This is the fixed half of a direct-drive motor that turns a drone's camera; 100 are needed a year. Heights count from its mounting face, which four M3 screws on a 30 mm circle pull against a plate. Two 10 x 19 x 5 mm bearings occupy 0.2 to 5.2 mm and 16 to 21 mm. Around them sits a bonded stator of 22 mm bore, from 9 to 19 mm, whose coils reach down to 7.5 mm. The turning bell is 50 mm across: its magnet ring comes down to 6 mm, its web lies at 22.5 mm, and a 12.4 mm nose reaches the upper bearing. The motor's leads leave through a 7 mm hole in the plate, 19.5 mm from the axis. In a hard landing the camera pulls sideways with 44 N, 133 mm ahead of the mounting face. It works outdoors and warms in use.

Bearings and stator must share one axis, so mounting face, bearing bore and stator seat are turned in one chucking. 6061 machines well and leads the stator's heat into the plate.

A 50 mm flange, 5 mm thick, stays 1 mm below the magnet ring. The tower rises to 22 mm. Its bore is 18.99 mm for a press fit, and ends in a 1 mm lip, so both bearings go in from below and the upper one stops at 21 mm. The 17 mm opening in the lip clears the bell's nose. Aluminium grows more than steel, and a rise of about 45 °C uses up the 0.01 mm of press, so the outer rings are pressed in wet with retaining compound, which holds them when the base is warm.

The landing load puts 44 × 130 / 15.8 = 360 N on the upper bearing. At the foot of the stator seat, where the wall is 1.5 mm, that bends the tower to about 8 MPa.

The stator seat is 0.05 mm under its bore, for adhesive. Twelve 7 mm holes take about 6 g out of the flange, and one of them passes the leads. A shallow groove runs round the rim.

The model, in build123d:

```python
"""Gimbal base."""

import math
from build123d import *

CUT = Mode.SUBTRACT
M3 = 3
MOTOR_D = 50
FLANGE_T = 5
BEARING_W = 5
BEARING_Z = (0.2, 16)
BEARING_PRESS = 0.01
TOWER_H = 22
TOWER_LIP = 1
TOWER_STEP = 1.2
NOSE_Z = BEARING_Z[1] + BEARING_W
BOND_GAP = 0.05
LEAD_R = 19.5
LEAD_HOLE = 7
FIN_GROOVE = (2, 3.1, 0.8)  # from, to, depth
GIMBAL_STATOR_BORE = 22
GIMBAL_STATOR_Z = 9
GIMBAL_BEARING_D = 19
GIMBAL_PCD = 30


def polar(r, angle):
    return r * math.cos(math.radians(angle)), r * math.sin(math.radians(angle))


GIMBAL_HOLES = [polar(GIMBAL_PCD / 2, 45 + 90 * k) for k in range(4)]
BASE_VENTS = [polar(LEAD_R, 30 * k) for k in range(12)]


def outline(points, radius=0, plane=Plane.XY):
    """A sketch through the points, its corners rounded."""
    with BuildSketch(plane) as sketch:
        Polygon(*points, align=None)
        if radius:
            fillet(sketch.vertices(), radius)
    return sketch.sketch


def turned(profile, mode=Mode.ADD):
    """Revolves a half section of (radius, z) points about Z."""
    revolve(outline(profile, plane=Plane.XZ), Axis.Z, mode=mode)


def boss(d, z0, z1, at=((0, 0),), plane=Plane.XY, mode=Mode.ADD):
    with BuildSketch(plane.offset(z0)) as sketch:
        with Locations(*at):
            Circle(d / 2)
    extrude(sketch.sketch, z1 - z0, dir=plane.z_dir, mode=mode)


def holes(d, z0, z1, at=((0, 0),), plane=Plane.XY):
    boss(d, z0, z1, at, plane, CUT)


def base_body(underside, bearing_d, stator_bore, stator_z, screws):
    """A vented flange, and a tower with the bearings inside and the stator outside."""
    bore, seat = (bearing_d - BEARING_PRESS) / 2, (stator_bore - BOND_GAP) / 2
    lip, step = bearing_d / 2 - TOWER_LIP, stator_bore / 2 + TOWER_STEP
    turned([(bore + 0.3, 0), *underside, (MOTOR_D / 2, FLANGE_T), (step, FLANGE_T), (step, stator_z), (seat, stator_z), (seat, TOWER_H - 0.4), (seat - 0.4, TOWER_H),
            (lip, TOWER_H), (lip, NOSE_Z), (bore, NOSE_Z), (bore, 0.3)])
    holes(LEAD_HOLE, 0, FLANGE_T, BASE_VENTS)
    holes(M3, 0, FLANGE_T, screws)


r, (low, high, depth) = MOTOR_D / 2, FIN_GROOVE
with BuildPart() as part:
    base_body([(r, 0), (r, low), (r - depth, low), (r - depth, high), (r, high)], GIMBAL_BEARING_D, GIMBAL_STATOR_BORE, GIMBAL_STATOR_Z, GIMBAL_HOLES)

result = part.part
```
